Design the top half of a folding quadcopter's body, 200,000 a year, for dry weather; a separate nose closes it ahead of y -61 mm at the sides and -71 in the middle. With heights from the seam to the lower shell and plan positions from the rotor pattern's centre, it holds down four arms at x ±46.6, y ±57.5 (hub bore 4.6, ring 12.6 across with its top at height 0, pressed up with 15 N), and it meets lower posts there and lower bosses at (±24.6, -27) and (±26.5, 44.4), all with 1.9 mm holes and ending 3.9 below the seam. It keeps down the arms' four detent leaves, whose tops lie 0.8 below the seam at (±28.9, ±52.7), and clears the folded arms' motor pods, 22.1 across and up to 6.4 high, at (±39, ±14.2). It also takes a plug-in sensor's neck, 15.4 x 20.5, centred at y -7.75, which seats 13.8 up, hooks under an edge 8.2 up and has a 2 mm notch on its left at y -1.5; a landing puts 1.25 N m into an arm's joint, the circuit board (top 4.0 up) needs air, and backing at y -27 against a 3.5 N button, and the front rotors sweep above height 13.

The shell has to clamp four pivots, so it is one ABS moulding drawn upward, with every post and boss along the draw. The deck is 1.4 mm thick. The stubs over the arms are only 3.7 mm high, so their side walls are 1.9 mm to carry the landing moment.

In each stub a 4.4 mm post enters the hub with 0.2 mm of play and ends 3.9 mm below the seam, on the lower post. Its 1.4 mm pilot takes a screw from below. Five ribs end at height 0 and seat the arm's ring. The four shell bosses work like the posts.

A cross rib ties the front bosses to the shoulders and stops 0.05 mm above the board, behind the button. The sensor's socket has ledges at both ends, a 0.8 mm lead-in chamfer and a 1.4 mm key rib for the notch. Air passes eleven slots in front and six behind, each 1 mm wide. Gills, sunk panels and dummy eyes complete the outside. The eyes stand upright on the tail's deck, and its corners stay plain: the flank's normal there is 57° from the draw, so the lower side of a small eye square to it, 5 mm across at the foot and 3.8 at the rim, would lean back 16°, an undercut of 0.26 mm.

The model, in CadQuery:

```python
"""Upper shell. Heights count from the craft's feet: the seam, the brief's height 0, is at z = 39.6. The nose points to -y, the left side is +x."""

import math
import cadquery as cq

MOTOR_X, MOTOR_Y = 83.5, 81.5            # rotor axes
ARM = 44
SWEEP = 33
PIVOT_X = MOTOR_X - ARM * math.cos(math.radians(SWEEP))
PIVOT_Y = MOTOR_Y - ARM * math.sin(math.radians(SWEEP))
DECK_WALL = 1.4
WALL = 1.2
DRAFT = 1
SPLIT = 39.6                             # seam of the two shells
PILOT = 1.4
BOSS = 3.6
LEAD_IN = 0.8                            # chamfer where the user puts the turret, the plug-in sensor, in
FORE = [[(11.5, -73.5, SPLIT, 3), (21.5, -66, SPLIT, 6), (26.6, -62.4, SPLIT, 2), (28.9, -36, SPLIT, 60), (30.3, -22, SPLIT, 6), (17, -3.5, SPLIT, 0)],
        [(14.2, -78, 43.2, 3), (25, -68, 42.6, 8), (26.45, -62.4, 42.6, 2), (28.8, -36, 43, 60), (30.2, -22.1, 43, 6), (17, -3.7, 43, 0)],
        [(14.2, -79.8, 49.3, 3), (24.4, -69.6, 49.4, 8), (26.1, -62.4, 49.6, 2), (28.6, -36, 50.8, 60), (30, -22.4, 51.3, 6), (17, -4, 49.5, 0)],
        [(13.4, -78.6, 55, 3), (20.6, -68.6, 55, 8), (23, -62.4, 55, 2), (26.2, -36, 55, 60), (27.6, -23.6, 55, 6), (15, -6.5, 55, 0)]]
FORE_TOP = [(-83, 48), (-79.5, 50), (-75.5, 51.3), (-70, 51.9), (-62, 52.1), (-48, 52.4), (-28, 52.6), (-15, 52.1), (0, 50.4)]
SPINE = [[(19.8, -64, SPLIT, 0), (20.2, -30, SPLIT, 60), (20, -7, SPLIT, 60), (20.1, 32, SPLIT, 25), (23.6, 46.5, SPLIT, 3), (18.6, 55, SPLIT, 2)],
         [(19.7, -64, 40.6, 0), (20.1, -30, 40.6, 60), (19.9, -7, 40.6, 60), (19.9, 32, 44, 25), (23.4, 46.5, 43.8, 3), (18.4, 54.8, 43.6, 2)],
         [(17, -64, 56, 0), (17.3, -30, 56, 60), (15.3, -7, 56, 60), (12.4, 33, 56, 25), (13.6, 46, 56, 3), (11.6, 51, 56, 2)]]
DECK = [(-68, 50.8), (-60, 52.3), (-46, 53.5), (-30, 54.1), (-15, 54), (0, 53.3), (15, 52.3), (30, 51.2), (42, 50), (58, 48.1)]
NOSE_SEAM = [(24.2, -61.2, 2), (14.5, -71.4, 8)]
RAMP = [(-56.4, 29.4, 50.9), (-36.6, 30, 46)]         # from a front stub up to the shoulder: y, x of its foot, height at x = 25
GRILLE_Y, GRILLE_X, GRILLE_SLOTS, GRILLE_PITCH = (-63, -58, -53.3), (12.4, 14.4), 11, 2.4
CHANNEL_X, CHANNEL = 7.2, [(20, 52), (57, 47)]      # trough in the rear deck: half width, floor
VENT_Y, VENT_SLOTS, VENT_PITCH = (28, 30.2, 35.5, 38), 6, 2.4
GILLS, GILL_W, GILL_DEPTH = [(20.4, 44.6, 16.3), (26.4, 44.9, 16.2)], 3.6, 0.45   # front edge, height of the lower end, x of the upper
ROOT_BLEND = [(31.6, 19.9), (37, 21.1), (45.5, 23)]   # from the flank onto a rear stub: y, and x of the flank there
EYE_X, EYE_Y, EYE_Z, EYE_D = 13, 48, 51.4, 7          # dummy sensors on the tail
PLINTH_X, PLINTH_Y, PLINTH_Z, BACKREST_Y, BACKREST_Z = 10.3, (-21, 7.5), 58, (-2.8, 0), 60.7
SOCKET_Z, LEDGE_Z, SLIT_Z = 47.8, 53.4, 57            # lower edge of the turret's socket, its seat, and the root of its catches
TURRET_KEY = (-2.2, -0.8)                             # a rib on the socket's left side lets the turret in one way only
STUB_R, STUB_ROOT, STUB_LEN = 8.5, 9.5, 40
STUB_TOP = 43.3
CHEEK_WALL = 1.9                                      # the shallow upper cheek's sides take a hard landing
PANEL_RIM, PANEL_DEPTH, PANEL_ROOTS = 1.4, 0.6, [(30, 31.8), (26.2, 22.2)]
POST_D, HUB_D, POST_END = 4.4, 6.6, 35.7              # the posts of the two cheeks meet inside the arm's hub
THRUST_SEATS = (-100, -50, 0, 50, 100)                # ribs under the upper cheek, degrees
SHELL_SCREWS, SHELL_SEAT = [(24.6, -27), (26.5, 44.4)], 34.5
DETENT_Y = -4.8
DETENT_HOOK = -20
DETENT_Z = (32.2, 38.8)
RING_R = 6.3
LAMP_Z = (42.2, 49)
NECK_X = 7.7
NECK_Y = (-18, 2.5)
BOARD_Z = 42.6
BOARD_T = 1.0
BUTTON_Y = -27

FRONT, SIDE = "XZ", "YZ"     # sketch planes: (x, z) with heights along -y, and (y, z) with heights along +x
FRONT_ARM = cq.Location((PIVOT_X, -PIVOT_Y, 0), (0, 0, 1), -SWEEP)     # frame of the left front arm


def slope(length, draft=DRAFT):
    return abs(length) * math.tan(math.radians(draft))


def both(half):
    """A whole outline, anticlockwise, from its +x half."""
    return [*half, *((-p[0], *p[1:]) for p in reversed(half))]


def rect(x0, x1, y0, y1, r=0):
    return [(x1, y0, r), (x1, y1, r), (x0, y1, r), (x0, y0, r)]


def level(points, z):
    return [(p[0], p[1], z, p[-1]) for p in points]


def inset(points, by):
    """An anticlockwise outline drawn in on all sides; corner radii follow."""
    out = []
    for a, p, b in zip(points[-1:] + points, points, points[1:] + points[:1]):
        u = cq.Vector(p[0] - a[0], p[1] - a[1]).normalized()
        v = cq.Vector(b[0] - p[0], b[1] - p[1]).normalized()
        move = cq.Vector(-u.y - v.y, u.x + v.x) * (by / (1 + u.dot(v)))
        radius = p[-1] and max(p[-1] - math.copysign(1, u.cross(v).z) * by, 0.2)
        out.append((p[0] + move.x, p[1] + move.y, *p[2:-1], radius))
    return out


def outline(points):
    """A closed wire through (x, y, z, corner radius)."""
    at, corners, edges = [cq.Vector(*p[:3]) for p in points], [], []
    for a, p, b, (*_, r) in zip(at[-1:] + at, at, at[1:] + at[:1], points):
        u, v = (a - p).normalized(), (b - p).normalized()
        back = r / math.tan(u.getAngle(v) / 2)
        corners.append((p + u * back, p + v * back, u))
    for (start, end, u), (following, _, _) in zip(corners, corners[1:] + corners[:1]):
        if (end - start).Length > 1e-6:
            edges.append(cq.Edge.makeTangentArc(start, u * -1, end))
        edges.append(cq.Edge.makeLine(end, following))
    return cq.Wire.assembleEdges(edges)


def skin(rings):
    """A solid lofted from outline to outline."""
    return cq.Solid.makeLoft([outline(r) for r in rings], True)


def prism(points, z0, z1, draft=DRAFT, on="XY"):
    """An outline (x, y, corner radius) extruded from z0 to z1; it narrows by the draft."""
    if draft:
        solid = skin([level(points, z0), level(inset(points, slope(z1 - z0, draft)), z1)])
    else:
        solid = cq.Solid.extrudeLinear(outline(level(points, z0)), [], cq.Vector(0, 0, z1 - z0))
    return solid.moved(cq.Location(cq.Plane.named(on)))


def peg(x, y, z0, z1, d, draft=DRAFT):
    """A boss, pin or hole that is d across at z0 and narrows toward z1."""
    return cq.Solid.makeCone(d / 2, d / 2 - slope(z1 - z0, draft), abs(z1 - z0),
                             cq.Vector(x, y, z0), cq.Vector(0, 0, math.copysign(1, z1 - z0)))


def turned(profile):
    """A profile (radius, height) revolved about the z axis."""
    return cq.Workplane("XZ").polyline(profile).close().revolve(360, (0, 0, 0), (0, 1, 0)).solids().val()


def sky(profile, lower=0):
    """All that lies above a curved top line (y, z), right across the craft."""
    line = [(y, z - lower) for y, z in profile]
    return (cq.Workplane("YZ", origin=(-60, 0, 0))
            .spline(line)
            .lineTo(line[-1][0], 70)
            .lineTo(line[0][0], 70)
            .close()
            .extrude(120))


def group(shapes):
    """Several bodies on one stack, for a single union or cut."""
    return cq.Workplane("XY").newObject(list(shapes))


def sides(*shapes):
    return [s for shape in shapes for s in (shape, shape.mirror("YZ"))]


def at_stubs(*shapes):
    """Features drawn in an arm's frame, set at the front and rear stubs of both sides."""
    front = [s.moved(FRONT_ARM) for s in shapes]
    return sides(*front, *(s.mirror("XZ") for s in front))


def stub_plan(wall=0):
    """A stub from above: straight sides and a round end about the fold axis."""
    tip = STUB_R - (STUB_ROOT - STUB_R) * STUB_R / STUB_LEN
    return inset([(STUB_R, -tip, STUB_R - 0.2), (STUB_R, tip, STUB_R - 0.2), (-STUB_LEN, STUB_ROOT, 0), (-STUB_LEN, -STUB_ROOT, 0)], wall)


def crowned(block, top, wall, radius):
    """A hull block cut down to its curved top, with a blend along the edge outside."""
    hull = cq.Workplane(obj=block).cut(sky(top, wall))
    if not wall:
        hull = hull.faces("%EXTRUSION").edges().fillet(radius)
    return hull.solids().val()


def fore_body(wall=0):
    """Nose and shoulders; with a wall, the room inside them."""
    rings = [inset(both(r), wall * lean) for r, lean in zip(FORE, (1.25, 1.25, 1.2, 1.2))]
    if wall:
        rings[:2] = [level(rings[0], SPLIT - 1), level(rings[0], SPLIT + wall * 0.45), [(x, y, z + wall * 0.5, r) for x, y, z, r in rings[1]]]
    return crowned(skin(rings), FORE_TOP, wall, 1.2)


def spine(wall=0):
    """Deck and sloping flanks, from the grille to the tail."""
    rings = [inset(both(r), wall * lean) for r, lean in zip(SPINE, (1, 1.2, 1.4))]
    if wall:
        rings[:0] = [level(rings[0], SPLIT - 1)]
    return crowned(skin(rings), DECK, wall, 1)


def upper_cheek(wall=0):
    cheek = cq.Workplane(obj=prism(stub_plan(wall * CHEEK_WALL / WALL), SPLIT - bool(wall),
                                   STUB_TOP - wall - bool(wall) * (PANEL_DEPTH + 0.05)))
    if not wall:
        cheek = cheek.faces(">Z").edges().fillet(0.7)
    return cheek.solids().val()


def deck_dips(wall=0):
    """The grille's scoop and the tail's trough; with a wall, the skin that lies under them."""
    front, low, rear = GRILLE_Y
    scoop = [(front - 2 - wall, 53.1 - wall, 0), (low + wall * 0.3, 49.8 - wall * 1.3, 0), (low + 1.8 + wall * 0.9, 52.2 - wall * 1.1, 4),
             (rear + 1.5 + wall, 53.5 - wall * 1.1, 0), (rear + 1.5 + wall, 57, 0), (front - 2 - wall, 57, 0)]
    plan = both([(GRILLE_X[0], front - 1, 1), (GRILLE_X[1], rear + 0.2, 1.2)])
    bed = rect(-CHANNEL_X - wall * 0.2, CHANNEL_X + wall * 0.2, CHANNEL[0][0] - 4, 62)
    fall = (CHANNEL[1][1] - CHANNEL[0][1]) / (CHANNEL[1][0] - CHANNEL[0][0])
    floor = lambda y: CHANNEL[0][1] + fall * (y - CHANNEL[0][0]) - wall * 1.15
    trough = [[(x + math.copysign(up * 2.2, x), y, floor(y) + up, 0) for x, y, _ in bed] for up in (0, 3.2)]
    return [prism(scoop, -20, 20, 0, SIDE).intersect(prism(inset(plan, -wall * 1.1), 47.3, 56, -3)), skin(trough)]


def ahead_of_seam(draft=0, reach=29.5):
    return prism(both([(reach, -100, 0), (reach, NOSE_SEAM[0][1], 0), *NOSE_SEAM]), SPLIT, 70, -draft)


def nose_zone(draft=0, reach=29.5):
    """What belongs to the nose cap: all ahead of its seam, and the rim that tucks under."""
    return ahead_of_seam(draft, reach).fuse(prism(rect(1 - reach, reach - 1, -99, NOSE_SEAM[0][1] - 0.05), SPLIT - 15, LAMP_Z[0] + 2, 0))


def upper_room(wall=DECK_WALL):
    return (cq.Workplane(obj=fore_body(wall))
            .union(spine(wall))
            .cut(group(deck_dips(wall)))
            .union(group(at_stubs(upper_cheek(wall * WALL / DECK_WALL))))
            .solids().val())


def neck_plan(play=0):
    return rect(-NECK_X - play, NECK_X + play, NECK_Y[0] - play, NECK_Y[1] + play, 0.6)


def turret_socket():
    """The opening in the plinth, with a chamfer on the plinth and on the backrest; a ledge at each end seats the neck."""
    through = rect(-NECK_X - 0.12, NECK_X + 0.12, NECK_Y[0] + 1.5, NECK_Y[1] - 1.5, 0.4)
    ahead = rect(-NECK_X - 0.1, NECK_X + 0.1, NECK_Y[0] - 0.1, BACKREST_Y[0] - 0.6, 0.6)
    leads = [prism(plan, top - LEAD_IN - 0.1, top + 0.3, -45) for plan, top in ((ahead, PLINTH_Z), (neck_plan(0.1), BACKREST_Z))]
    return [prism(neck_plan(0.15), LEDGE_Z, BACKREST_Z + 1, -0.6), prism(through, SOCKET_Z - 0.5, LEDGE_Z + 0.5, -0.6), *leads]


def gill(y, low, x):
    """A shallow recess in the sloping flank."""
    return (prism(rect(x, 24, y, y + GILL_W, 0.7), low - 1, 56, -0.6)
            .intersect(prism(rect(y - 0.2, y + GILL_W + 0.2, low, 58, 1), 10, 26, 0, SIDE))
            .cut(spine(GILL_DEPTH)))


def deck_slots():
    front, low, rear = GRILLE_Y
    # the slots are narrow, so that the bars between them fill
    grille = [prism(rect(x - 0.5, x + 0.5, low + 0.3, rear - 0.3), 47.5, 56, 0)
              for x in ((k - (GRILLE_SLOTS - 1) / 2) * GRILLE_PITCH for k in range(GRILLE_SLOTS))]
    vents = [prism(rect(x - 0.5, x + 0.5, *VENT_Y[1:3], 0.4), 47.5, 53, -0.6) for x in ((k - (VENT_SLOTS - 1) / 2) * VENT_PITCH for k in range(VENT_SLOTS))]
    return grille + vents


def stub_panel(outer, inner):
    """The sunk panel of a stub; toward the hull it ends on a line from x = outer to x = inner."""
    panel = prism(stub_plan(PANEL_RIM), STUB_TOP - PANEL_DEPTH, STUB_TOP + 0.5, -20).moved(FRONT_ARM)
    return panel.intersect(prism([(outer, -62, 0), (70, -70, 0), (70, -25, 0), (inner, -28, 0)], STUB_TOP - 1, STUB_TOP + 1, -20))


def backrest_core():
    return prism(rect(-PLINTH_X + 1.6, PLINTH_X - 1.6, NECK_Y[1] + 1.5, PLINTH_Y[1] - 1.3, 0.5), 50, BACKREST_Z - WALL)


def eye_cores():
    return sides(peg(EYE_X, EYE_Y, 46, EYE_Z - 1.7, EYE_D - 2.6))


def make_upper_shell():
    plinth = rect(-PLINTH_X, PLINTH_X, *PLINTH_Y, 1.5)
    flare = lambda by: [(x + by * math.copysign(1, x), y + (by / 8 if by > 0 else by) * math.copysign(1, y), r) for x, y, r in plinth]
    r = EYE_D / 2
    eye = turned([(0, 46.5), (r + 0.2, 46.5), (r, EYE_Z - 1.2), (r - 0.4, EYE_Z - 0.8), (r - 0.9, EYE_Z - 0.8), (r - 1.1, EYE_Z), (1.3, EYE_Z),
                  (1, EYE_Z - 0.6), (0, EYE_Z - 0.6)])

    # skin
    ramps = sides(skin([[(25, y, SPLIT, 0), (x, y, SPLIT, 0), (x, y + lean * (STUB_TOP - 0.3 - SPLIT), STUB_TOP - 0.3, 0), (25, y + lean * (z - SPLIT), z, 0)]
                        for (y, x, z), lean in zip(RAMP, (0.02, -0.02))]))
    pedestal = skin([level(flare(by), z) for by, z in ((4, 52.4), (1.6, 54.1), (0.6, 55.4), (0.15, PLINTH_Z - 0.7), (-0.1, PLINTH_Z - 0.2), (-0.5, PLINTH_Z))])
    backrest = skin([level(inset(rect(-PLINTH_X + 0.1, PLINTH_X - 0.1, BACKREST_Y[end], PLINTH_Y[1] - 0.1, 1.4), by), z)
                     for end, by, z in ((0, 0, 55), (0, 0.1, PLINTH_Z - 0.3), (1, 0.2, BACKREST_Z - 0.7), (1, 0.9, BACKREST_Z))])
    blends = sides(skin([[(x - 1.2, y, STUB_TOP - 0.1, 0), (x + 2.6, y, STUB_TOP - 0.1, 0), (x + 0.3, y, STUB_TOP + 0.6, 3), (x - 1.5, y, STUB_TOP + 2.7, 0)]
                         for y, x in ROOT_BLEND]))
    shell = (cq.Workplane(obj=fore_body())
             .union(spine())
             .cut(group(deck_dips()))
             .union(group(at_stubs(upper_cheek())))
             .union(group(ramps))
             .union(pedestal)
             .union(backrest)
             .union(group(blends))
             .union(group(sides(eye.moved(cq.Location((EYE_X, EYE_Y, 0))))))
             .cut(upper_room())
             .cut(group([backrest_core(), *eye_cores(), nose_zone(0.6)])))

    # sunk panels on the stubs, gills in the flanks, vents
    shell = (shell
             .cut(group(sides(stub_panel(*PANEL_ROOTS[0]), stub_panel(*PANEL_ROOTS[1]).mirror("XZ"))))
             .cut(group(sides(*(gill(*place) for place in GILLS))))
             .cut(group([prism([(VENT_Y[0] - 2, 51.7, 0), (VENT_Y[3], 49.1, 0), (VENT_Y[3] + 0.6, 52, 0)], -6.9, 6.9, 0, SIDE)]))
             .cut(group(deck_slots())))

    # the turret's socket
    shell = (shell
             .union(group([prism(inset(neck_plan(), -1.65), 54, SOCKET_Z, 0.6)]))
             .cut(group(turret_socket()))
             .union(group([prism(rect(NECK_X - 0.9, NECK_X + 0.8, *TURRET_KEY), SLIT_Z - 0.3, SOCKET_Z, -0.6)])))

    # the pivots' upper posts and thrust seats, the pegs that keep the detents down, and screw bosses
    ceiling, r = STUB_TOP - WALL, POST_D / 2
    post = turned([(0, POST_END), (r - 0.4, POST_END), (r - 0.04, POST_END + 0.35), (r, SPLIT), (HUB_D / 2 - 0.25, SPLIT), (HUB_D / 2 - 0.2, ceiling),
                   (0, ceiling)])
    seats = [prism(rect(RING_R - 1, STUB_R - 0.7, -0.6, 0.6), ceiling, SPLIT).moved(cq.Location((0, 0, 0), (0, 0, 1), angle))
             for angle in THRUST_SEATS]
    shell = (shell
             .union(group(at_stubs(post, *seats, peg(DETENT_HOOK + 2.5, DETENT_Y - 0.8, ceiling, DETENT_Z[1] + 0.2, 2))))
             .cut(group(at_stubs(peg(0, 0, POST_END, ceiling - 0.6, PILOT, 0.6)))))

    # a rib ties the front bosses to the shoulders and backs the main board over the power switch
    x, back = SHELL_SCREWS[0][0], BOARD_Z + BOARD_T + 0.05
    rib = both([(3, back, 0), (4.5, back + 2, 0), (x - 5, back + 2, 0), (x - 1.5, SPLIT + 0.3, 0), (x + 4.4, SPLIT + 0.3, 0), (x + 4, 51.6, 0),
                (16.8, 52.2, 0), (16.3, 53.4, 0)])
    ends = [(x, 0.48), (x + 1.2, 0.65), (30, 0.65)]      # it is thicker from the boss outward
    plan = both([*((at, BUTTON_Y - half, 0) for at, half in ends), *((at, BUTTON_Y + half, 0) for at, half in ends[::-1])])
    shell = shell.union(group([prism(rib, -BUTTON_Y - 1, -BUTTON_Y + 1, 0, FRONT).intersect(prism(plan, SPLIT, 54, -0.6))]))
    for (x, y), top in zip(SHELL_SCREWS, (52.2, ceiling)):
        shell = (shell
                 .union(group(sides(peg(x, y, SHELL_SEAT + WALL, top, BOSS, -0.6))))
                 .cut(group(sides(peg(x, y, SHELL_SEAT + WALL, min(top - 0.5, 43), PILOT, 0.6)))))
    return shell


result = make_upper_shell()
```
